This is the base that everything in a 92 kg indoor delivery robot bolts to, 1,500 a year, lying 38 mm above the floor inside skins that leave 420 mm across and 252 mm ahead and behind (x across, y forward negative, from the middle of the drive axle). It locates four guide rods with 9 mm spigots at (±190, ±108) and four M6 pillars at (±120, ±75); 172 x 50 mm tyres at x ±190 and their axle clamps, 50 mm long at x 135 to 160, must come out downward, and four castors at (±124, ±190), each sweeping a 101 mm circle and loaded to 300 N, hang from brackets with M6 screws 141 x 18 mm apart. It also takes a battery cradle (M5, 169 x 56 mm, centred), two board shelves (M4 at x ±36, y ±92 and ±196), two speakers at (0, ±155) with M3 screws 42 mm square, a brake resistor (M4, 35 x 37 mm, centred on (88, 110)), bumper and tail brackets (M5 at (±47, -237) and (±28, 207)), and cameras that need 78 mm clear ahead of y -222, with a guard screwed on below them (M6 at (±22, -211)).

The plate has to hold many screws at exact places and be open wherever a wheel turns. A flat 8 mm S235 plate does both. Its outline and windows are laser cut; the tapping holes, 2.5 to 5 mm, are drilled, because the smallest are too narrow to cut cleanly through 8 mm. At 8 mm an M6 thread has at least its own diameter of engagement, so nearly everything screws straight in from above without nuts. The rod seats are reamed to 9 mm in a jig, because the rods must stand parallel.

The tyre windows are 180 mm long and open to the plate's sides, 5 mm clear of the tyre's inner face, and a side window lets the axle clamp drop out with the motor. Each castor gets a 104 mm circle, open to the plate's end. That leaves tongues 28 mm wide outside the castors. Half of 300 N on a 52 mm lever, over the 22 mm left beside a screw hole, is about 33 MPa.

Slots under the speakers let the sound out. Zinc plating guards against mopped floors.

CAD program (FreeCAD, mm):

```python
"""Floor plate."""

import math
import FreeCAD as App
import Part
from FreeCAD import Vector

BASE_BOW = 850
FLOOR_T = 8
FLOOR = (226, 250, 105)
FLOOR_HALF_W = 204
WHEEL_D = 172
WHEEL_W = 50
TRACK = 380
AXLE_END = 131
ROD_Y = 108
ROD_SEAT = 9
PILLAR_X = 120
PILLAR_Y = 75
CLAMP = (25, 50, 20)
CASTOR_X = 124
CASTOR_Y = 190
CASTOR_ROOM = 104
CASTOR_MOUTH = 84
HAT_W = 64
HAT_BOLTS = (141, 18)
STRAP_SCREWS = (169, 56)
SHELF_Y = 144
SHELF_POSTS = (72, 104)
RESISTOR_AT = (88, 110)
RESISTOR_HOLES = (35, 37)
SPEAKER_Y, SPEAKER_HOLES, SPEAKER_CUT = 155, 42, 46
NOSE_GAP = 78
NOSE_SCREW = (47, 237)
GUARD_SCREW = (22, 211)
TAIL_SCREW = (28, 207)
CLEAR = {2: 2.4, 3: 3.4, 3.5: 4, 4: 4.5, 5: 5.5, 6: 6.6}
SIDES = (-1, 1)
NOSE_Y = CASTOR_Y + HAT_W / 2  # the castor brackets back the nose bracket against a knock


def grid(across, along):
    return [(i * across / 2, j * along / 2) for i in SIDES for j in SIDES]


def line(a, b):
    return Part.LineSegment(Vector(*a), Vector(*b)).toShape()


def arc(a, b, c):
    return Part.Arc(Vector(*a), Vector(*b), Vector(*c)).toShape()


def plan(w, l, r, bow=BASE_BOW):
    """Straight sides, bowed ends and round corners."""
    a = math.asin((w - r) / (bow - r))
    x, y, side = bow * math.sin(a), l - bow * (1 - math.cos(a)), l - bow + (bow - r) * math.cos(a)
    t = (math.pi / 2 - a) / 2
    mid_x, mid_y = w - r + r * math.cos(t), side + r * math.sin(t)
    edges = []
    for s in SIDES:
        edges += [
            line((s * w, -s * side), (s * w, s * side)),
            arc((s * w, s * side), (s * mid_x, s * mid_y), (s * x, s * y)),
            arc((s * x, s * y), (0, s * l), (-s * x, s * y)),
            arc((-s * x, s * y), (-s * mid_x, s * mid_y), (-s * w, s * side)),
        ]
    return Part.Face(Part.Wire(edges))


CASTORS, RODS, PILLARS = grid(2 * CASTOR_X, 2 * CASTOR_Y), grid(TRACK, 2 * ROD_Y), grid(2 * PILLAR_X, 2 * PILLAR_Y)
HAT_SCREWS = [(x + i, y + j) for x, y in CASTORS for i, j in grid(*HAT_BOLTS)]
SHELF_SCREWS = [(x, s * SHELF_Y + y) for s in SIDES for x, y in grid(*SHELF_POSTS)]
SPEAKER_SCREWS = [(x, s * SPEAKER_Y + y) for s in SIDES for x, y in grid(SPEAKER_HOLES, SPEAKER_HOLES)]
NOSE_SCREWS, TAIL_SCREWS = ([(s * x, way * y) for s in SIDES] for way, (x, y) in zip(SIDES, (NOSE_SCREW, TAIL_SCREW)))
GUARD_SCREWS = [(s * GUARD_SCREW[0], -GUARD_SCREW[1]) for s in SIDES]
RESISTOR_SCREWS = [(RESISTOR_AT[0] + x, RESISTOR_AT[1] + y) for x, y in grid(*RESISTOR_HOLES)]


def holes(places, d, depth=30):
    """Cutters for through holes; tapped ones at their major diameter."""
    return [Part.makeCylinder(d / 2, 2 * depth, Vector(x, y, -depth)) for x, y in places]


def cutter(edges):
    """A closed outline, drawn at z = 0, as a cutter right through the plate."""
    face = Part.Face(Part.Wire(edges))
    return face.extrude(Vector(0, 0, 3 * FLOOR_T)).translated(Vector(0, 0, -FLOOR_T))


def rounded(x, y, width, height, r):
    """Cutter for a rectangular opening with round corners, centred on x, y."""
    box = Part.makeBox(width, height, 3 * FLOOR_T, Vector(x - width / 2, y - height / 2, -FLOOR_T))
    upright = [e for e in box.Edges if abs(e.Vertexes[0].Z - e.Vertexes[1].Z) > 1]
    return box.makeFillet(r, upright)


def slot(x, y, length, width):
    """Cutter for a slot along x, centred on x, y."""
    r = width / 2
    h = length / 2 - r
    return cutter([
        line((x - h, y - r), (x + h, y - r)),
        arc((x + h, y - r), (x + h + r, y), (x + h, y + r)),
        line((x + h, y + r), (x - h, y + r)),
        arc((x - h, y + r), (x - h - r, y), (x - h, y - r)),
    ])


plate = plan(*FLOOR).extrude(Vector(0, 0, FLOOR_T))
plate = plate.common(Part.makeBox(2 * FLOOR_HALF_W, 3 * FLOOR[1], 3 * FLOOR_T,
                                  Vector(-FLOOR_HALF_W, -1.5 * FLOOR[1], -FLOOR_T)))

openings = []
for s in SIDES:  # each hub motor and its axle clamp come out from below
    openings.append(rounded(s * TRACK / 2, 0, WHEEL_W + 10, WHEEL_D + 8, 6))
    openings.append(rounded(s * TRACK / 2, 0, TRACK - 2 * AXLE_END + 10, CLAMP[1] + 6, 6))
for x, y in CASTORS:  # room for each castor to swivel, open to the end
    s = 1 if y > 0 else -1
    r, m = CASTOR_ROOM / 2, CASTOR_MOUTH / 2
    neck = y + s * math.sqrt(r**2 - m**2)
    end = s * (2 * FLOOR[1] - CASTOR_Y)
    openings.append(cutter([
        arc((x - m, neck), (x, y - s * r), (x + m, neck)),
        line((x + m, neck), (x + m, end)),
        line((x + m, end), (x - m, end)),
        line((x - m, end), (x - m, neck)),
    ]))
# the obstacle cameras sit low, to look up through their window
openings.append(rounded(0, -FLOOR[1], NOSE_GAP, 2 * (FLOOR[1] - NOSE_Y), 4))
for opening in openings:
    plate = plate.cut(opening)

drilled = holes(RODS, ROD_SEAT)  # H7
drilled += holes(PILLARS, CLEAR[6])
drilled += holes(HAT_SCREWS + GUARD_SCREWS, 6)
drilled += holes(grid(*STRAP_SCREWS) + NOSE_SCREWS + TAIL_SCREWS, 5)
drilled += holes(SHELF_SCREWS + RESISTOR_SCREWS, 4)
drilled += holes(SPEAKER_SCREWS, 3)

grilles = []  # speaker grilles
for s in SIDES:
    grilles.append(slot(0, s * SPEAKER_Y, SPEAKER_CUT, FLOOR_T))
    for i in SIDES:
        grilles.append(slot(0, s * SPEAKER_Y + i * 2 * FLOOR_T, SPEAKER_CUT - 18, FLOOR_T))

result = plate.cut(drilled + grilles).removeSplitter()
Part.show(result)
```
